A hand pipette needs an outer body that hangs from the index finger, leaves the thumb free on top and stands wiping with ethanol; 20,000 are made a year. Heights count from the pipette's lower end, and y runs from the plunger axis toward the palm: the body takes a frame from below with oval shelves at 133 to 135.5 (19.3 × 28.8 mm) and 170.5 to 173 (18.7 × 28.2 mm), their front arcs centred at y −9.5, a sliding shoe 19.4 wide at its lower end, a dial with a stem that widens from Ø16.9 at 202 to Ø17.3 at 216 and a Ø10 journal below, and an ejector with a Ø4.1 guide at (0, −15.2) and a Ø4 boss at (6.85, −11.1), both moving 5 mm through the front near 204. It must show digits at 146 to 170 and give access to an adjuster at 139.8, while the thumb presses with 40 N and tip fitting pushes the frame up with 30 N. The frame has holes for two 2 mm screws in its +x side, at y −4.1 and heights 157 and 166, and carries a click pawl, its Ø4.2 hub at (−3, −15.3) and its top at 189, which the body must keep from rising.

The body must be one piece that positions the frame, so it is injection moulded in PC-ABS, which is tough and takes a clean surface. The inside tapers by 0.52° so that a long core draws out downward, and the wall, apart from the raised grip, runs from 1.35 mm at the foot to about 1.7 near the top.

Two ribs inside come down on the frame's upper shelf and take the push of tip fitting. Two countersunk screw holes in the side, under a badge recess, hold the frame against the thumb.

The front is stepped down to a 2.2 mm deck at 204.6 for the ejector, with a pocket for a cushion. The window and the adjuster's port each have a 0.6 mm ledge.

The hook is 17 mm wide and about 3.9 thick at its root. With 40 N at its outer end, 20 mm out, the stress is 800 / 30 = 27 MPa, about half of what PC-ABS bears. Shallow ripples across the back steady the palm.

The part in build123d (millimetres):

```python
"""Handle."""

from math import asin, cos, degrees, radians, sin, tan
from build123d import *

DRAFT = 0.6
HANDLE_Z, NECK_Z, NOSE = 103.3, 216, 9.5
SHELL_R, SHELL_TAPER, ROOM_R, ROOM_TAPER = 11.4, 0.3, 10.05, 0.52
MOUTH_R, MOUTH_Y = 50, 2
GRIP_ROWS = [(100, 11.8, 12.1), (120, 11.7, 11.8), (140, 11.6, 11.3), (160, 11.5, 11.3), (180, 11.4, 11.5), (202, 11.3, 11.2)]  # height, front and back radius
GRIP_EDGE = [(-9.7, 99), (-10.7, 135), (-10.7, 168), (-9.2, 181), (-3.5, 192), (3, 197), (13, 200)]
RIPPLE_Z, RIPPLE_PITCH, RIPPLE_SHIFT, RIPPLE_RS = 137, 9, 0.8, (10.9, 10.8, 10.8, 10.9, 11, 11.1, 11)
HOOK_ROWS = [(2, 213.6, 0, 17, 4.2), (7, 213.6, 0, 17, 4.2), (12.5, 213.9, 0, 17, 3.8), (18, 214.2, 0, 17, 3.4), (23, 214.1, 7, 17, 3.2), (27.5, 212.9, 28, 17, 3.2),
             (30.4, 209.9, 60, 17, 3.2), (31.3, 206.2, 84, 15.4, 3.2), (31.4, 203.2, 90, 12, 3.1), (31.3, 201, 92, 8, 2.7), (31.2, 199.8, 92, 3.8, 1.8)]  # y, z, droop, width, thickness
WINDOW_Z = 158.3
WINDOW_W = 9.5
WINDOW_H = 23
WINDOW_R = 10.05
LEDGE = 0.6
PORT_Z, PORT_W, PORT_H, PORT_Y = 139.8, 5.4, 8.4, -19.95
BADGE_Z = 152.4
BADGE_Y = -4.9
BADGE_X = 11
BADGE_W = 7.6
BADGE_L = 38.5
FIXING_Y = -4.1
FIXING_ZS = (157, 166)
FIXING_D = 2
DECK_Z, DECK, WELL_Z, FLOOR_Z = 204.6, 2.2, 201.8, 200
LINK_AT = (6.85, -11.1)
GUIDE_AT = (0, -15.2)
GUIDE_D = 4
CUSHION_D = 7.2
CUSHION_Z = DECK_Z - 0.8
HIGH_SHELF_Z = 170.5
SHELF = 2.5
CLICK_Z = 186
CLICK_H = 3


def polar(radius, angle):
    return Vector(radius * cos(radians(angle)), radius * sin(radians(angle)))


def shell_r(z):
    return SHELL_R - (z - HANDLE_Z) * tan(radians(SHELL_TAPER))


def room_r(z):
    return ROOM_R - (z - HANDLE_Z) * tan(radians(ROOM_TAPER))


def section(*points):
    """Half section of a round piece, from (radius, height) points."""
    return Face(Wire.make_polygon([(r, 0, z) for r, z in points]))


def oval(z, front, back=None):
    """The handle's outline at a height: two arcs, NOSE apart, and their tangents."""
    back = back or front
    lean = degrees(asin((front - back) / NOSE))
    a, b = Vector(0, -NOSE) + polar(front, lean), polar(back, lean)
    c, d = Vector(-b.X, b.Y), Vector(-a.X, a.Y)
    edges = [Edge.make_line(a, b), Edge.make_three_point_arc(b, (0, back), c), Edge.make_line(c, d), Edge.make_three_point_arc(d, (0, -NOSE - front), a)]
    return Pos(0, 0, z) * Face(Wire(edges))


def peg(at, z0, z1, d, taper=DRAFT):
    """A drafted pin or core pin of diameter d at z0, narrowing toward z1."""
    return Pos(*tuple(at)[:2]) * Solid.revolve(section((0, z0), (d / 2, z0), (d / 2 - abs(z1 - z0) * tan(radians(taper)), z1), (0, z1)), 360, Axis.Z)


def mouth(lift=0):
    """What lies below the handle's arched lower end."""
    with BuildPart() as below:
        with BuildSketch(Plane.YZ):
            with Locations((0, HANDLE_Z + lift)):
                Rectangle(120, 60)
            with Locations((MOUTH_Y, HANDLE_Z + lift + MOUTH_R)):
                Circle(MOUTH_R, mode=Mode.SUBTRACT)
            with Locations((MOUTH_Y, HANDLE_Z + lift)):
                Rectangle(60, 40, align=Align.MIN, mode=Mode.SUBTRACT)
        extrude(amount=40, both=True)
    return below.part


def fixings():
    return [Location((BADGE_X, FIXING_Y, z), (0, 90, 0)) for z in FIXING_ZS]


def handle_room():  # the room for the frame, up to the deck and round the dial's well
    with BuildPart() as room:
        extrude(oval(HANDLE_Z - 2, room_r(HANDLE_Z - 2)), DECK_Z - DECK - HANDLE_Z + 2, taper=ROOM_TAPER)
        add(peg((0, 0), DECK_Z, FLOOR_Z, 20.6), mode=Mode.SUBTRACT)
        # two ribs seat the frame's upper shelf, and a third keeps the click pawl down
        for at, size, z in (((0, 10), (5, 3), HIGH_SHELF_Z + SHELF), ((0, -19.1), (1.6, 3), HIGH_SHELF_Z + SHELF), ((-3.6, -17.5), (1.3, 4), CLICK_Z + CLICK_H + 0.3)):
            with BuildSketch(Plane.XY.offset(DECK_Z - DECK)), Locations(at):
                Rectangle(*size)
            extrude(amount=z - DECK_Z + DECK, taper=ROOM_TAPER, mode=Mode.SUBTRACT)
    return room.part


def over_deck():
    """What lies over the handle's front, which is stepped down for the ejector."""
    with BuildPart() as over:
        with BuildSketch(Plane.YZ):
            Polygon((-50, DECK_Z), (-12, DECK_Z), (-4, 209), (-1, 209), (-0.5, 250), (-50, 250), align=None)
        extrude(amount=50, both=True)
    return over.part


def make_hook():
    with BuildPart() as hook:
        for y, z, droop, width, thick in HOOK_ROWS:
            with BuildSketch(Plane((0, y, z), x_dir=(1, 0, 0), z_dir=(0, cos(radians(droop)), -sin(radians(droop))))):
                x, edge = width / 2 - 0.38 * thick, 0.4 * thick
                with BuildLine():
                    for side in (1, -1):
                        ThreePointArc((side * x, side * edge), (0, side * thick / 2), (-side * x, side * edge))
                        ThreePointArc((side * x, -edge), (side * width / 2, 0), (side * x, edge))
                make_face()
        loft()
    return hook.part


def make_grip():
    """The raised, rippled panel round the back of the handle."""
    with BuildPart() as grip:
        loft([oval(*row) for row in GRIP_ROWS])
        with BuildSketch(Plane.YZ):
            with BuildLine():
                Spline(*GRIP_EDGE)
                Polyline(GRIP_EDGE[-1], (GRIP_EDGE[-1][0], GRIP_EDGE[0][1]), GRIP_EDGE[0])
            make_face()
        extrude(amount=15, both=True, mode=Mode.INTERSECT)
    return grip.part


def pane(radius, thickness, margin=0.1):
    """A piece of the handle's round front, as large as the window less a margin."""
    with BuildPart() as piece:
        with BuildSketch():
            Circle(radius + thickness)
            Circle(radius, mode=Mode.SUBTRACT)
            Rectangle(WINDOW_W - 2 * margin, 20, align=(Align.CENTER, Align.MAX), mode=Mode.INTERSECT)
        extrude(amount=WINDOW_H / 2 - margin, both=True)
    return piece.part


with BuildPart() as handle:
    extrude(oval(HANDLE_Z - 2, shell_r(HANDLE_Z - 2)), NECK_Z - HANDLE_Z + 2, taper=SHELL_TAPER)
    add(make_grip())
    add(mouth(), mode=Mode.SUBTRACT)
    fillet([edge for edge in handle.edges().filter_by(GeomType.BSPLINE) if edge.bounding_box().max.Z < HANDLE_Z + 8], 0.6)
    with BuildSketch(Plane.XZ.offset(RIPPLE_SHIFT)):  # hollows across the back, which run out toward the sides
        with Locations(*((r + RIPPLE_SHIFT + 4.4, RIPPLE_Z + k * RIPPLE_PITCH) for k, r in enumerate(RIPPLE_RS))):
            Circle(4.4)
    revolve(axis=Axis((0, -RIPPLE_SHIFT, 0), (0, 0, 1)), revolution_arc=180, mode=Mode.SUBTRACT)
    with BuildPart(mode=Mode.SUBTRACT):
        add(over_deck())
        add(peg((0, 0), DECK_Z - 1, NECK_Z + 1, 2 * shell_r(DECK_Z) - 0.2), mode=Mode.SUBTRACT)
    add(make_hook())
    add(handle_room(), mode=Mode.SUBTRACT)
    # the dial's well, the ejector's holes and the cushion's pocket
    add(peg((0, 0), NECK_Z, WELL_Z, 17.5), mode=Mode.SUBTRACT)
    add([peg((0, 0), WELL_Z + 1, WELL_Z - 3, 10.25, 0), peg(LINK_AT, 210, 200, 4.2, 0), peg(GUIDE_AT, 210, 200, GUIDE_D + 0.3, 0), peg(GUIDE_AT, CUSHION_Z, 210, CUSHION_D, 0)], mode=Mode.SUBTRACT)
    # window and calibration port, each with a rebate
    add(Pos(0, -NOSE, WINDOW_Z) * pane(WINDOW_R, 3, 0), mode=Mode.SUBTRACT)
    with BuildSketch(Plane.XZ.offset(-PORT_Y)), Locations((0, PORT_Z)):
        Ellipse(PORT_W / 2, PORT_H / 2)
    extrude(amount=4, mode=Mode.SUBTRACT)
    with BuildSketch(Plane.XZ.offset(16)):
        with Locations((0, WINDOW_Z)):
            Rectangle(WINDOW_W - 2 * LEDGE, WINDOW_H - 2 * LEDGE)
        with Locations((0, PORT_Z)):
            Ellipse(PORT_W / 2 - LEDGE, PORT_H / 2 - LEDGE)
    extrude(amount=6, mode=Mode.SUBTRACT)
    with BuildSketch(Plane.YZ.offset(BADGE_X)), Locations((BADGE_Y, BADGE_Z)):
        SlotOverall(BADGE_L + 0.4, BADGE_W + 0.4, rotation=90)
    extrude(amount=2, mode=Mode.SUBTRACT)
    with Locations(*fixings()):
        CounterSinkHole(FIXING_D / 2 + 0.1, FIXING_D, depth=3, counter_sink_angle=90)

result = handle.part
```
